Weld current leaves a turntable through a copper-graphite brush that presses up on its underside. This part guides the brush.

Datum: the top of the upper insulating collar, on which the part stands. The turntable runs 27.3 mm above it. The brush is 40 mm across and 14 mm long, and a spring 26 mm across pushes it from below. An 8 mm flexible copper lead leaves the brush's side, 5 mm above its lower end, and rises with it as it wears. The lead carries the 300 A; the part need not.

Below the datum come the collar's 2 mm, a 12.7 mm deck, a second 2 mm collar, a 2 mm washer and two M10 nuts of 8.4 mm each. The collars' bores are 10.2 mm. Spatter and graphite dust are present. 300 a year.

It is a cup on a stud, turned in one piece from free-machining brass, which won't rust fast to the graphite-dusted brush.

The cup is 24 mm high, so it stops 3.3 mm short of the turntable and still guides 10.7 mm of a new brush. Its bore is 40.2 mm: free to slide, with little room to cock. In the floor a 27 mm recess, 3 mm deep, keeps the spring central.

The copper lead settles the remaining shape. A slot 9.5 mm wide and 12 mm deep, open at the top, lets it out and lets it climb. The brush can wear about 5 mm before the lead would reach the turntable.

The stud is 10 mm across and 38 mm long. Collars, deck, washer and both nuts take 35.5 mm of it.

The model, in CadQuery:

```python
"""Brush holder. It only guides the brush: the current leaves by the shunt, through the slot in its wall."""

import cadquery as cq

BRUSH_D = 40
BRUSH_CUP_D = 46
BRUSH_CUP_L = 24
BRUSH_BORE_L = 22
SHUNT_SLOT_W = 9.525
SHUNT_SLOT_H = 12

BRUSH_STUD_L = 38
BRUSH_SPRING_D = 26
SPRING_SEAT_D, SPRING_SEAT_H = BRUSH_SPRING_D + 1, 3

holder = (
    cq.Workplane("XY")
    .circle(BRUSH_CUP_D / 2)
    .extrude(BRUSH_CUP_L)
    .faces(">Z")
    .workplane()
    .hole(BRUSH_D + 0.2, BRUSH_BORE_L - SPRING_SEAT_H)
    .faces("<Z or >Z")
    .edges()
    .chamfer(0.5)
    .faces(">Z")
    .workplane()
    .hole(SPRING_SEAT_D, BRUSH_BORE_L)
    .faces("<Z")
    .workplane()
    .circle(5)
    .extrude(BRUSH_STUD_L)
    .faces("<Z")
    .edges()
    .chamfer(1)
)

shunt_slot = (
    cq.Workplane("XY")
    .box(BRUSH_CUP_D, SHUNT_SLOT_W, SHUNT_SLOT_H, centered=(False, True, False))
    .translate((-BRUSH_CUP_D, 0, BRUSH_CUP_L - SHUNT_SLOT_H))
)

result = holder.cut(shunt_slot)
```
